- The drain connection under a glue tank, between the sheet bottom and a ball valve.
- Datum: the inner face of the tank bottom, z = 0, on the tank's axis.
- Tank bottom: 2 mm stainless sheet with a 20 mm hole, in the middle of a flat 52 mm across. Nothing may stand up inside, or glue will stay behind.
- Valve: G1/4 male thread, 10 mm long, sealed with thread sealant, 19 mm across its hexagon.
- The fitting has to withstand the torque of a spanner, full vacuum and 0.5 bar.
- Room: down to z = -25 and 40 mm across.
- Resin or hardener at up to 70 °C.
- 240 a year.

This fitting has to centre itself in the hole, seal by welding and hold a pipe thread, all of which are round features. It is turned from 304, the same kind of steel as the sheet, so it welds without trouble.

A 19.8 mm pilot, 2 mm long, centres the fitting in the hole and ends flush with the tank's inside. Below it, a 28 mm shoulder bears on the sheet and sets the depth. The weld runs round this shoulder, with 12 mm of flat sheet outside it, and takes the spanner's torque. Alone it would leave a slit open to the glue round the pilot, 0.1 mm wide; glue would stay behind there, and no brush reaches it. So a second TIG run, from inside and with filler wire, joins the pilot's rim to the sheet and is ground flush. The rim is left sharp for this run, as a 0.4 mm chamfer would widen the slit to 0.5 mm at the top. Both runs are made before the bottom is welded into the tank, while torch and grinder still reach the inside; the tank's designer is asked for this order.

The G1/4 thread goes right through the 18 mm length, so one tap pass finishes the bore. It leaves 3.3 mm of wall in the pilot, and the 28 mm body is thick enough to keep its shape during welding. The valve fills only 10 mm of the thread. The 8 mm above it stay wet with glue and have to be brushed out at cleaning, the price of the plain bore.

The part in FreeCAD (millimetres):

```python
"""Tank outlet."""

import FreeCAD as App
import Part
from FreeCAD import Vector

G14 = 13.16  # ISO 228 pipe thread G1/4
LEAD_IN = 0.4
SHEET = 2
OUTLET_PILOT = 20
OUTLET_L = 18

body = Part.makeCylinder(28 / 2, OUTLET_L - SHEET, Vector(0, 0, -OUTLET_L))
rim = [e for e in body.Edges if abs(e.CenterOfMass.z + OUTLET_L) < 1e-3]
body = body.makeChamfer(LEAD_IN, rim)

# the pilot's rim stays sharp: it is welded to the sheet from inside, and ground flush
pilot = Part.makeCylinder((OUTLET_PILOT - 0.2) / 2, SHEET, Vector(0, 0, -SHEET))
body = body.fuse(pilot).removeSplitter()

thread = Part.makeCylinder(G14 / 2, OUTLET_L + 2, Vector(0, 0, -OUTLET_L - 1))
result = body.cut(thread)
Part.show(result)
```
